This disc turns with an encoder's shaft, carries its metal code plate and gives it 20 clicks a turn. Heights are from the board's top. It runs on a ring face at 3.1 mm, 5.15 to 5.8 mm in diameter, in a room of 9.7 mm diameter; a fixed collar above, 6 mm across and from 4.2 mm up, offers a 4.8 mm guide bore. The plate is 0.15 mm thick, with 20 fins out to 9.3 mm diameter, a ring 5.5 mm inside and two 0.6 mm holes at 2.3 mm radius. Wipers rub on its underside at 3.3 mm. Two opposite spring bumps of 0.5 mm radius, which reach from 6.3 to 9.4 mm in diameter, press from above with 0.5 to 1.2 N; their strip's underside is at 4.6 mm. The shaft, 3.46 mm with flats 2.2 mm apart up to 5.65 mm, slides down 0.7 mm. A 2.2 mm rubber stud below it reaches 3.68 mm and bulges. Clicks must line up with fins, at 5 to 20 mN m. 100,000 a year.

Wipers rub on plastic and metal in turn, so the plastic mustn't contain glass fibre. Plain acetal slides well, and I mould it round the code plate, flush with its underside. Two pins through the plate's holes time the fins to the valleys; four more, which leave 0.7 mm holes, hold the plate down.

On top, a ring of 8 to 9 mm diameter has 20 V-shaped valleys with 35° flanks. Their crests are only about 0.04 mm wide, to leave a bump no flat to rest on. The full 1.2 N acts only on a crest, where nothing pushes sideways. A bump's round leaves the flank 0.5 x (1 - cos 35°) = 0.09 mm lower, after 0.23 mm of its 0.32 mm lift, and presses there with about 0.5 + 0.7 x 0.23 / 0.32 = 1.0 N. Two bumps then give 2 x 1.0 x tan 35° x 4 mm = 5.6 mN m before friction, just over the 5 mN m needed.

A 4.7 mm hub runs in the guide bore. It ends at 4.9 mm, just below the top of the shaft's flats when pushed, at 4.95 mm. The drive hole has 0.06 mm of play, so the shaft slides freely. A 2.8 mm recess underneath gives the rubber room.

The part in CadQuery (millimetres):

```python
"""Rotor."""

from math import radians, tan
import cadquery as cq

ROOM_D = 9.7
SEAT_D, SEAT_Z = 5.8, 3.1  # the rotor's seat
PILOT_HOLE = 0.6
LEAD_IN = 0.15
BORE_D = 3.5
COLLAR_D = 6
GUIDE_D = 4.8
JOURNAL_D = BORE_D - 0.04
DRIVE_AF = 2.2
PULSES = 20  # one click each
ROTOR_D, TRACK_Z, ROTOR_TOP, ROTOR_FILLET = 9.3, 3.3, 4.05, 0.2
HUB_D, HUB_TOP, HUB_CHAMFER, DRIVE_PLAY = GUIDE_D - 0.1, 4.9, 0.2, 0.06
RECESS_D, RECESS_Z = 2.8, 3.7  # room for the plunger to bulge
RIDGE_ID, RIDGE_OD, RIDGE_TOP, FLANK_ANGLE, CREST_W = 8, 9, 4.5, 35, 0.04
CODE_T, CODE_ID, CODE_RING_D, FIN_W = 0.15, 5.5, 7.4, 0.5  # a fin is under half a pitch, as wear lengthens each pulse
CODE_PILOT_R, CODE_TAB = 2.3, 1.2  # two pilot holes time the fins to the valleys
CODE_PIN_TIP = 0.3
CODE_PIN_LEAD = 0.25
HOLD_R, HOLD_D, HOLD_PINS = 3.25, 0.7, 4  # left by the pins that hold the plate down in the mould


def make_code_plate():
    ring = cq.Workplane(origin=(0, 0, TRACK_Z)).circle(ROTOR_D / 2).circle(CODE_ID / 2).extrude(CODE_T)
    return (
        cq.Workplane(origin=(0, 0, TRACK_Z))
        .circle(CODE_RING_D / 2).extrude(CODE_T)
        .polarArray(CODE_RING_D / 2, 0, 360, PULSES).rect(CODE_RING_D / 2, FIN_W).extrude(CODE_T)
        .intersect(ring)
        .polarArray(CODE_PILOT_R, 0, 360, 2).rect(CODE_TAB, CODE_TAB).extrude(CODE_T)
        .polarArray(CODE_PILOT_R, 0, 360, 2).circle(PILOT_HOLE / 2).cutBlind(CODE_T)
    )


def code_pilots(diameter):
    """Two pins through the code plate's pilot holes, each with a tapered lead above the plate."""
    top = TRACK_Z + CODE_T
    pin = (
        cq.Workplane("XZ")
        .polyline([(0, 0), (diameter / 2, 0), (diameter / 2, top),
                   (CODE_PIN_TIP / 2, top + CODE_PIN_LEAD), (0, top + CODE_PIN_LEAD)])
        .close()
        .revolve(360, (0, 0, 0), (0, 1, 0))
    )
    return pin.translate((CODE_PILOT_R, 0, 0)).union(pin.translate((-CODE_PILOT_R, 0, 0)))


def valley(radius):
    """Half width and depth of a detent valley at this radius."""
    half = radius * tan(radians(180 / PULSES)) - CREST_W / 2
    return half, half * tan(radians(FLANK_ANGLE))


def valley_section(radius):
    half, depth = valley(radius)
    return [(-half, RIDGE_TOP), (0, RIDGE_TOP - depth), (half, RIDGE_TOP)]


section = (
    cq.Sketch()
    .polygon([(0, RECESS_Z), (RECESS_D / 2, RECESS_Z), (RECESS_D / 2, SEAT_Z), (SEAT_D / 2, SEAT_Z), (SEAT_D / 2, TRACK_Z),
              (ROTOR_D / 2, TRACK_Z), (ROTOR_D / 2, ROTOR_TOP), (RIDGE_OD / 2, RIDGE_TOP), (RIDGE_ID / 2, RIDGE_TOP),
              (RIDGE_ID / 2, ROTOR_TOP), (HUB_D / 2, ROTOR_TOP), (HUB_D / 2, HUB_TOP), (0, HUB_TOP), (0, RECESS_Z)])
    .vertices(cq.selectors.BoxSelector((0, ROTOR_TOP - 0.01, -1), (ROTOR_D, ROTOR_TOP + 0.01, 1)))
    .fillet(ROTOR_FILLET)
    .reset()
)
rotor = (
    cq.Workplane("XZ")
    .placeSketch(section)
    .revolve(360, (0, 0, 0), (0, 1, 0))
    .faces(">Z").edges("%CIRCLE").chamfer(HUB_CHAMFER)
)

# detent valleys, which widen outward and leave no flat for a bump to rest on
notch = (
    cq.Workplane("YZ", origin=(COLLAR_D / 2, 0, 0))
    .polyline(valley_section(COLLAR_D / 2)).close()
    .workplane(offset=(ROOM_D - COLLAR_D) / 2)
    .polyline(valley_section(ROOM_D / 2)).close()
    .loft(ruled=True)
)
for i in range(PULSES):
    rotor = rotor.cut(notch.rotate((0, 0, 0), (0, 0, 1), i * 360 / PULSES))

# the shaft's two drive flats slide in this hole
drive = (
    cq.Workplane()
    .circle((JOURNAL_D + DRIVE_PLAY) / 2).extrude(HUB_TOP)
    .intersect(cq.Workplane().rect(DRIVE_AF + DRIVE_PLAY, HUB_D).extrude(HUB_TOP))
)
rotor = rotor.cut(drive)
mouth = rotor.faces(">Z").val().innerWires()[0]
rotor = rotor.newObject(mouth.Edges()).chamfer(LEAD_IN)

# the mould's pins: two pilots from below, and four that hold the plate down
hold_pins = (
    cq.Workplane(origin=(0, 0, TRACK_Z + CODE_T))
    .polarArray(HOLD_R, 0, 360, HOLD_PINS).circle(HOLD_D / 2).extrude(HUB_TOP)
)
rotor = rotor.cut(code_pilots(PILOT_HOLE)).cut(hold_pins).cut(make_code_plate())

result = rotor
```
